The cables of a robot rise through the middle of its oil-filled turning gearbox. Design what keeps oil and cables apart.

Heights run upward from the floor of the recess in the base.
- Recess: 108 mm bore, 5 mm deep, over a 96 mm hole. The gearbox's fixed carrier covers it from 5.5 mm up.
- Carrier bore: 90.2 mm, from 5.5 to 93.5 mm. No oil may pass down here.
- From 127 to 199 mm a gear with a 94 mm bore spins around the part.
- A 90 x 110 x 8 shaft seal in the turning frame sits at 204.5 to 212.5 mm, with its lip at about 207. It turns at 145 deg/s. A rubber cap lies above it.
- Inside pass a 44 x 6 mm steel strip and a 31 mm cable bundle, which swing to and fro below the lower mouth.
- Quantity: 400 a year.

A shaft seal runs on the outside, so the tube has to be round and smooth. It is turned from hollow bar in C45. The outside is 90 mm for the seal, which leaves 2 mm to the spinning gear. The 80 mm bore gives a 5 mm wall and room for strip and bundle.

The foot is a flange that fills the 108 mm recess, 5 mm thick. The carrier above traps it with 0.5 mm of play, so it needs no screws. An O-ring groove 30 mm up seals against the carrier's bore. Its floor is 86.2 mm across, which squeezes a 2.5 mm cord to 2 mm and leaves 3.1 mm of wall.

At 211 mm long, the tube ends 4 mm above the seal's lip and 1.5 mm under the cap. Its top edge alone falls short as a lead-in for the seal: the 0.5 mm chamfer leaves the end 89 mm across, where a 90 mm seal wants 85.5 mm or less, so the lip could fold under as it is pushed down and then leak. A 30 degree taper of that size would take 3.9 of the 4 mm above the lip, so the seal, greased, goes on over a fitting plug instead. The plug stands on the tube's end, centred by a spigot in the 80 mm bore, widens from 85.5 mm at its top to 90 mm at its foot, and is lifted off before the cables go in. Under its foot the chamfer leaves only a 0.5 mm notch, whose slope leads the stretched lip across. The plug is a shop tool, and one serves every robot. The lower mouth is rounded to 8 mm, because the cables rub there whenever the robot swings.

The model, in CadQuery:

```python
"""Cable tube."""

import cadquery as cq

LEAD_IN = 0.5
PLAY = 0.04
SEAL_CORD = 2.5
TUBE_D, TUBE_BORE, TUBE_FLANGE, TUBE_L, TUBE_SEAL_Z = 90, 80, (108, 5), 211, 30
TUBE_MOUTH_R = 8

TUBE_GROOVE = (TUBE_D + 0.2 - 1.6 * SEAL_CORD, TUBE_SEAL_Z - 1.7, TUBE_SEAL_Z + 1.7)

flange = (
    cq.Workplane("XY")
    .circle(TUBE_FLANGE[0] / 2 - PLAY)
    .extrude(TUBE_FLANGE[1])
    .edges("%CIRCLE")
    .chamfer(LEAD_IN)
)

# The top's chamfer is no lead-in for the shaft seal, which goes on over a fitting plug, 85.5 mm widening to 90
piece = (
    flange.faces(">Z")
    .workplane()
    .circle(TUBE_D / 2)
    .extrude(TUBE_L - TUBE_FLANGE[1])
    .faces(">Z")
    .edges()
    .chamfer(LEAD_IN)
    .faces(">Z")
    .workplane()
    .hole(TUBE_BORE)
    .faces("<Z")
    .edges(cq.selectors.RadiusNthSelector(0))
    .fillet(TUBE_MOUTH_R)
)

groove = (
    cq.Workplane("XY", origin=(0, 0, TUBE_GROOVE[1]))
    .circle((TUBE_D + 1) / 2)
    .circle(TUBE_GROOVE[0] / 2)
    .extrude(TUBE_GROOVE[2] - TUBE_GROOVE[1])
)

result = piece.cut(groove)
```
